A robot's arm rides on a carriage through an open slot in the cabinet. Drips and dust fall in, with electrics right below. Design the floor that catches them and leads liquid to the rear.

Heights are above the ground; distances run forward from the front of a pleated bellows.
- The bellows is 208 wide and 22 deep, and stands on the floor at height 524.
- Side walls: 116 left and 180 right of the bellows' centre.
- Carriage underside at its lowest stop: a straight line from height 627 at 2 forward to 791 at 313 forward, then level at 807 to 361 forward.
- Cable chain, 121 to 174 right of the bellows' centre: at that stop its loop, 112.5 in outer radius, has its centre 97.5 forward at height 797.
- Front panel: 390 forward.
- Cables below reach height 660 from 140 forward on.
- A partition under the floor, its top at 522.5, ends 49.5 behind the bellows' front. Liquid must leave beyond it.
- 100 a year; wet putty and wash water.

The carriage's underside slopes, and so can the floor: it keeps below the carriage, leaves height for the cables and drains by itself. One 1.52 mm DC01 sheet, laser cut and bent, makes slope, step and shelf without a joint across the floor. It welds to the side walls with continuous, watertight seams, as these too lie above the electrics.

The slope falls 182 mm over 365 mm, about 27°, from 385 mm forward to 20 mm forward. Even with the carriage at its lowest stop, at least 24 mm stays free under it, and the cable chain's loop clears the slope by 18 mm. At 140 mm forward the floor's underside still clears the cables by 10 mm.

An 88 mm step then drops to the level shelf at 524 mm, which carries the bellows. The sheet is 296 mm wide, so liquid passes the bellows on both sides, mostly through the 76 mm on the right. The shelf runs 4.5 mm past the partition and sheds there. It keeps a thin film.

The floor stops 5 mm short of the front panel, which is fitted after it and from the front. Drips through that gap would reach the electrics, so the panel's designer is asked for a closed-cell foam strip 8 mm thick and 12 mm high, glued across the panel's inside from wall to wall and centred at height 794 mm. The floor's front edge presses 3 mm into it and closes the gap. The side walls stop about 2 mm short of the panel too, so a 20 mm piece of the same strip stands on each end, against the wall, and keeps water from running out sideways. The robot must not be used without this strip.

CAD program (CadQuery, mm):

```python
"""Well floor. Falls to a shelf, which holds the bellows and sheds behind the partition. Its front edge presses into a foam strip on the front panel.

x runs to the rear, with the bellows' front at x = -20; y runs to the right, with the bellows' centre at y = 22; z is the height above the ground.
"""

import math
import cadquery as cq

SKIN = 1.52
SLOT_Y0 = -94
SLOT_CHAIN_Y = 202
WELL_FRONT = (-405, 794)
WELL_STEP = (-40, 612)
WELL_X1 = 34
WELL_Z = 524

# The slope's turn from the vertical, and the corners of the sheet's underside
turn = math.atan2(WELL_STEP[0] - WELL_FRONT[0], WELL_FRONT[1] - WELL_STEP[1])
under_front = (WELL_FRONT[0] - SKIN * math.cos(turn), WELL_FRONT[1] - SKIN * math.sin(turn))
under_step = (WELL_STEP[0] - SKIN, WELL_STEP[1] - SKIN * math.tan(turn / 2))
under_shelf = (WELL_STEP[0] - SKIN, WELL_Z - SKIN)
shelf = (WELL_STEP[0], WELL_Z)

floor = (
    cq.Workplane("XZ", origin=(0, SLOT_CHAIN_Y, 0))
    .polyline([
        (WELL_X1, WELL_Z), shelf, WELL_STEP, WELL_FRONT,
        under_front, under_step, under_shelf, (WELL_X1, WELL_Z - SKIN),
    ])
    .close()
    .extrude(SLOT_CHAIN_Y - SLOT_Y0)
)

# Bends, with an inside radius of SKIN
mid_y = (SLOT_Y0 + SLOT_CHAIN_Y) / 2
for (x, z), radius in (
    (shelf, SKIN),
    (under_shelf, 2 * SKIN),
    (under_step, SKIN),
    (WELL_STEP, 2 * SKIN),
):
    floor = floor.edges(cq.selectors.NearestToPointSelector((x, mid_y, z))).fillet(radius)

result = floor
```
